Each finger of a robot's parallel gripper hangs on two pins of 4 mm. Take the upper pin as the datum, with the grip inward. A crank 10 mm thick, with a round eye of 10 mm, holds the finger on this pin and swings through 63 degrees. The second pin is 16 mm inward and 18 mm lower; a pair of links carries it, 23.2 mm apart inside, with 1.5 mm washers. A gripping plate, 30 mm wide, 43 mm high and 5 mm thick, goes on the inward side. Its back is 24.5 mm inward, its top 24 mm down, and its two M2.5 threads are 38 and 53 mm down. The grip peaks at 260 N open and 200 N shut. Build 200 a year for oily machine shops.

The crank and the links pull on different planes, so the finger needs a fork for the one and a full-width body for the others. I mill it from 20 mm thick 6061-T6, which makes the outline and both pin holes in one clamping.

A 10.4 mm slot takes the crank and leaves two cheeks of 4.8 mm. It runs 8 mm below the pin, 3 mm clear of the crank's eye. The upper pin is pressed in, and the lower hole is 4.05 mm so that its pin turns.

The lower pin is loaded most when shut, as the links then pull only 9.1 mm from the upper pin: a part at the plate's lower edge gives 200 x 67/9.1 = 1,470 N. Over 4 x 20 mm that is 18 MPa.

The blade tapers from 13 to 11 mm. At the upper screw it is 12.3 mm thick and the counterbore leaves 14.5 mm of its width, so 260 N at the plate's lower edge bends it with 260 x 29/367 = 21 MPa. Counterbores sink the two screw heads and leave 6 mm under them.

The model, in CadQuery:

```python
"""Finger, drawn with the gripper open. x points outward, away from the grip, y up, and z = 0 is the middle of the 20 mm width.
The origin lies on the gripper's middle line, at the top of its body; the upper pin, the brief's datum, is at x = 78, y = -112."""

import math
import cadquery as cq

CLEARANCE = {2.5: 2.9, 3: 3.4, 4: 4.5, 5: 5.5, 6: 6.6, 8: 9, 10: 11}  # ISO 273 medium
CAP_HEAD = {2.5: 4.5, 3: 5.5, 4: 7, 5: 8.5, 6: 10, 8: 13, 10: 16}  # ISO 4762
PRESS = 0.02  # a dowel's hole is reamed so much under size
RUN = 0.05  # play of a pivot on its pin
CRANK_PIVOT, LINK_PIVOT, THROW = cq.Vector(46, -78), cq.Vector(30, -96), cq.Vector(32, -34)  # a parallelogram, drawn open
GRIP_STROKE = 95
PIN_D = 4
CRANK_T = 10
FINGER_W = 20
EYE_R = 5
FINGER_BLADE, FINGERTIP, FINGERTIP_TOP, FINGER_SCREWS, PAD_T = 11, (30, 43, 5), -136, (-150, -165), 1


def polar(r, angle, z=0):
    return cq.Vector(r * math.cos(math.radians(angle)), r * math.sin(math.radians(angle)), z)


KNUCKLE_PIN, HEEL_PIN = CRANK_PIVOT + THROW, LINK_PIVOT + THROW
BLADE_Y = GRIP_STROKE / 2 + PAD_T + FINGERTIP[2]
FORK_Z = KNUCKLE_PIN.y - 8

tip = FINGERTIP_TOP - FINGERTIP[1] + 2
bend = (BLADE_Y + FINGER_BLADE + 2, FINGERTIP_TOP - 2)
outline = [
    (BLADE_Y, FINGERTIP_TOP),
    (BLADE_Y, tip),
    (BLADE_Y + FINGER_BLADE - 3, tip),
    (BLADE_Y + FINGER_BLADE, tip + 3),
    bend,
    KNUCKLE_PIN + polar(EYE_R, -35),
    KNUCKLE_PIN + polar(EYE_R, 138),
    HEEL_PIN + polar(EYE_R, 138),
]
eye = cq.Workplane("XY").pushPoints([KNUCKLE_PIN]).circle(EYE_R).extrude(FINGER_W / 2, both=True)
fork = cq.Workplane("XY", origin=(KNUCKLE_PIN.x, FORK_Z, 0)).box(40, 20, CRANK_T + 0.4, centered=(True, False, True))

side = cq.Workplane("XY", origin=(0, 0, FINGER_W / 2))
back = cq.Workplane("YZ", origin=(BLADE_Y + FINGER_BLADE + 3, 0, 0))

result = (
    cq.Workplane("XY")
    .polyline(outline)
    .close()
    .extrude(FINGER_W / 2, both=True)
    .edges(cq.selectors.NearestToPointSelector((*bend, 0)))
    .fillet(8)
    .union(eye)
    .cut(fork)
    .copyWorkplane(side)
    .pushPoints([KNUCKLE_PIN])
    .hole(PIN_D - PRESS, FINGER_W)
    .copyWorkplane(side)
    .pushPoints([HEEL_PIN])
    .hole(PIN_D + RUN, FINGER_W)
    .copyWorkplane(back)
    .pushPoints([(z, 0) for z in FINGER_SCREWS])
    .cboreHole(CLEARANCE[2.5], CAP_HEAD[2.5] + 1, FINGER_BLADE - 3, FINGER_BLADE + 3)
)
```
